Background: an engraver's tool holder slides up and down on two rods inside a box-shaped carriage. This part is the box's floor. Positions are from the upright lead screw's axis; heights are from the lower edge of the side walls.

- Side walls stand at ±29, their front edges 15 ahead. Their M3 screws come in at 7 ahead and 14 behind, height 5, and reach 5.5 into the floor. A 3 mm dowel, 10 mm long, joins each wall at 6 behind, half its length in each part.
- The back wall's face is 33 behind.
- Two 8 mm rods stand 8 ahead, at ±19. Each has a groove 4 mm wide and 6 mm across, centred at height 5, by which it can be held. Each pushes sideways with up to 25 N.
- The screw's lower end, 8 mm across, reaches down to height 4 and needs steadying by a flanged bearing: 16 x 5 mm, flange 18 x 1.1 mm.
- The holder comes down to rest at height 10, with up to 200 N, and must not land on the bearing. Screw heads and washers hang 4.8 below it, from 16.5 ahead onward, and must pass in front of the floor.
- Nothing may hang below the walls.
- 400 a year.

The holder's resting height and the walls' lower edge fix the faces at 10 and 0, so 10 mm phenolic sheet fits as bought. I route a plate 58 mm wide and 47.5 mm long, which ends 0.5 mm short of the back wall so that it can't hold that wall off the side walls.

The bearing drops in from above. Its flange lies in a recess 18.4 mm across and 1.3 mm deep, 0.2 mm under the face, so the holder lands on the laminate. The bore below is 15.95 mm for a light press.

The rods stand in 8.02 mm through seats. M3 threads from the front edge meet them at mid-height, where set screws bear in the rods' grooves.

The side edges take the walls' screws. The front threads run through into the rod seats, so the seats are bored after tapping and come out clean. The rear ones are blind, 7.5 mm deep. The dowels are pressed into 2.97 mm holes and place the walls.

The model, in build123d:

```python
"""Bottom plate. The upright lead screw's axis is at x = -18, y = 0; x runs rearward, and z = 0 is the side walls' lower edge."""

from functools import cache
from build123d import *

PITCH = {3: 0.5, 4: 0.7, 5: 0.8, 10: 1.5}
TAP_RUN = 4  # pitches drilled beyond a blind thread
PRESS = 0.05  # interference of a flanged bearing in phenolic
DOWEL = (3, 10)
DOWEL_PRESS = 2.97
DOWEL_PILOT = 2.8
LEAD_IN = 0.5
Z_ROD_SEAT = 8.02
PLATE_T = 10
CARRIAGE_IN = 29  # half the room between the side walls, which the names call cheeks
CHEEK_FRONT = -33
CHEEK_REAR = 15
CHEEK_SCREWS, CHEEK_DOWEL = (-25, -4), -12
Z_SCREW_X, Z_ROD_X, Z_ROD_Y = -18, -26, 19
BOTTOM_REAR = CHEEK_REAR - 0.5
EDGE_THREAD = 7.5
Z_BEARING_SINK = (18.4, 1.3)  # the flange lies under the bottom plate's face, on which the holder stops
BEARING_D = 16
LOW = (Align.CENTER, Align.CENTER, Align.MIN)
HIGH = (Align.CENTER, Align.CENTER, Align.MAX)
SIDES = (-1, 1)
FRONT = (-1, 0, 0)


def facing(at, way, x=None):
    """A place at a point, with its z axis along way."""
    return Location(Plane(at, x_dir=x, z_dir=way))


def drilled(d, depth):
    return depth + TAP_RUN * PITCH[d]


@cache
def blind_thread(d, depth):
    """The room of a blind tapped hole whose mouth is at the origin; it runs to -z."""
    with BuildPart() as hole:
        Cylinder(d / 2, depth, align=HIGH)
        Cylinder((d - PITCH[d]) / 2, drilled(d, depth), align=HIGH)
    return hole.part


@cache
def seat(d, depth, edge=LEAD_IN, both_ends=False):
    """The room of a bore with a lead-in whose mouth is at the origin; it runs to -z."""
    with BuildPart() as bore:
        Cylinder(d / 2, depth, align=HIGH)
        Cone(d / 2, d / 2 + edge, edge, align=HIGH)
        if both_ends:
            with Locations((0, 0, -depth)):
                Cone(d / 2 + edge, d / 2, edge, align=LOW)
    return bore.part


@cache
def dowel_hole(d, depth):
    """The room of a blind reamed hole whose mouth is at the origin; it runs to -z."""
    with BuildPart() as hole:
        Cylinder(d / 2, depth, align=HIGH)
        Cylinder(DOWEL_PILOT / 2, depth + 0.5, align=HIGH)
    return hole.part


Z_ROD_HOLES = [(Z_ROD_X, s * Z_ROD_Y) for s in SIDES]


def deck(outline):
    """The plate with seats and set screw threads for the two rods, and threads and dowel holes for the side walls.
    The front threads run through into the rods' seats, which are bored after them."""
    rod_seat, thread, dowel = seat(Z_ROD_SEAT, PLATE_T, both_ends=True), blind_thread(3, EDGE_THREAD), dowel_hole(DOWEL_PRESS, DOWEL[1] / 2)
    in_edges = lambda x: [facing((x, s * CARRIAGE_IN, PLATE_T / 2), (0, s, 0)) for s in SIDES]
    with BuildPart() as plate:
        extrude(outline, amount=PLATE_T)
        with Locations(*[(*at, PLATE_T) for at in Z_ROD_HOLES]):
            add(rod_seat, mode=Mode.SUBTRACT)
        with Locations(*[facing((CHEEK_FRONT, y, PLATE_T / 2), FRONT) for _, y in Z_ROD_HOLES]):
            Cylinder(3 / 2, Z_ROD_X - CHEEK_FRONT, align=HIGH, mode=Mode.SUBTRACT)
        with Locations(*in_edges(CHEEK_SCREWS[0])):
            Cylinder(3 / 2, CARRIAGE_IN - Z_ROD_Y, align=HIGH, mode=Mode.SUBTRACT)
        with Locations(*in_edges(CHEEK_SCREWS[1])):
            add(thread, mode=Mode.SUBTRACT)
        with Locations(*in_edges(CHEEK_DOWEL)):
            add(dowel, mode=Mode.SUBTRACT)
    return plate.part


with BuildSketch() as outline:
    with Locations((CHEEK_FRONT, 0)):
        Rectangle(BOTTOM_REAR - CHEEK_FRONT, 2 * CARRIAGE_IN, align=(Align.MIN, Align.CENTER))
blank, bore = deck(outline.sketch), seat(BEARING_D - PRESS, PLATE_T)
with BuildPart() as plate:
    add(blank)
    with Locations((Z_SCREW_X, 0, PLATE_T)):
        Cylinder(Z_BEARING_SINK[0] / 2, Z_BEARING_SINK[1], align=HIGH, mode=Mode.SUBTRACT)
        with Locations((0, 0, -Z_BEARING_SINK[1])):
            add(bore, mode=Mode.SUBTRACT)

result = plate.part
```
